Between a starter's reel and the driver that turns the engine, a spring has to soften the moment when compression bites. Heights start at the floor of the reel's recess; angles run counterclockwise, seen from the engine.

- Room: round hubs 15.7 mm thick, inside 21.4 mm, 13.7 mm high. Below height 3.3 it widens to 36 mm round the peg.
- Lower anchor, on the reel: the rounded end of a curved peg, 2.8 mm thick and 3.8 high, 12.5 mm from the axis at 173°. The peg runs on counterclockwise.
- Upper anchor, in the driver: an upright 2.3 mm hole, 10 mm from the axis at 13°, ending at height 20.8. On its clockwise side a 45° slope leads into it, starting 2.3 mm from its centre at the room's roof, and clears a bend of 3 mm radius.
- The reel can gain 100° clockwise on the driver, up to a solid stop. At rest the spring must hold the driver on the opposite stop.
- Store as much energy as 10,000 full twists allow.
- Yearly need: 100,000.

The room is a narrow ring, which suits a torsion coil of spring steel wire. I use 2 mm wire in 5.5 close coils of 19 mm mean diameter. They stand 13.3 mm high.

The rate is 206,000 × 2⁴ / (64 × 19 × 5.5) = 493 N·mm a radian, or 8.6 a degree. Fitted with 10° of preload, the spring reaches 110 × 8.6 = 950 N·mm at the stop and stores 0.9 J. The wire then sees about 1,310 MPa with its curvature counted. I estimate a life of 15,000 twists, still to be tested.

The coil is right-handed, so the drive tightens it. Its inside shrinks from 17 to about 16 mm and stays just clear of the hubs.

The lower end is a hook of 3 mm radius round the peg, with a 5 mm tail. The upper end turns upright through the same radius, and its leg ends 0.5 mm below the hole's mouth. The model shows the spring as made: with the hook in place, the free leg stands at 3°, 10° clockwise of its hole, and the coils are 10° short of 5.5 turns. With the free leg at 13°, the spring would have no preload and would not hold the driver on its stop. Turned into the hole, it holds the driver there with 10 × 8.6 = 86 N·mm. One pass on a wire former makes it all, and oil protects it.

The model, in CadQuery:

```python
"""Damper spring, as made. Right-hand coil that the drive tightens, with a hook below and a leg above. Its preload holds the driver on its stop.
Here z = 0 is the wire's centre in the hook, 1 mm above the floor of the reel's recess, and x points to the brief's 175.5°.
WEB_Z, COIL_Z and LEG_Z count from a zero 10.7 mm below that floor."""

import math

import cadquery as cq

WEB_Z = 9.2
WEB = 1.5
WIRE_D = 2
COIL_R = 9.5
LEG_Z = 31
COILS, COIL_PITCH, WIRE_BEND_R, WIRE_TAIL = 5.5, 2.05, 3, 5  # coils as fitted
PRELOAD = 10  # degrees from the free leg counterclockwise to its hole
FREE_COILS = COILS - PRELOAD / 360
PIECES = round(2 * COILS)  # the coil is joined from equal pieces, each just under half a turn
COIL_Z = WEB_Z + WEB + WIRE_D / 2

outer, top = COIL_R + 2 * WIRE_BEND_R, FREE_COILS * COIL_PITCH

hook = (
    cq.Workplane("XY")
    .moveTo(COIL_R, 0)
    .threePointArc((COIL_R + WIRE_BEND_R, -WIRE_BEND_R), (outer, 0))
    .lineTo(outer, WIRE_TAIL)
    .wire()
)
turn = cq.Wire.makeHelix(COIL_PITCH, top / PIECES, COIL_R)
bend_mid = (
    WIRE_BEND_R * math.sin(math.radians(45)),
    WIRE_BEND_R * (1 - math.cos(math.radians(45))),
)
leg = (
    cq.Workplane("YZ", origin=(COIL_R, 0, top))
    .moveTo(0, 0)
    .threePointArc(bend_mid, (WIRE_BEND_R, WIRE_BEND_R))
    .lineTo(WIRE_BEND_R, LEG_Z - COIL_Z - top)
    .wire()
)

spring = cq.Workplane("XZ", origin=(COIL_R, 0, 0)).circle(WIRE_D / 2).sweep(hook)
piece = cq.Workplane("XZ", origin=(COIL_R, 0, 0)).circle(WIRE_D / 2).sweep(turn, isFrenet=True)
for k in range(PIECES):
    spring = spring.union(
        piece.rotate((0, 0, 0), (0, 0, 1), 360 * FREE_COILS * k / PIECES).translate((0, 0, k * top / PIECES))
    )
spring = spring.union(
    cq.Workplane("XZ", origin=(COIL_R, 0, top))
    .circle(WIRE_D / 2)
    .sweep(leg)
    .rotate((0, 0, 0), (0, 0, 1), 360 * FREE_COILS)
)

result = spring
```
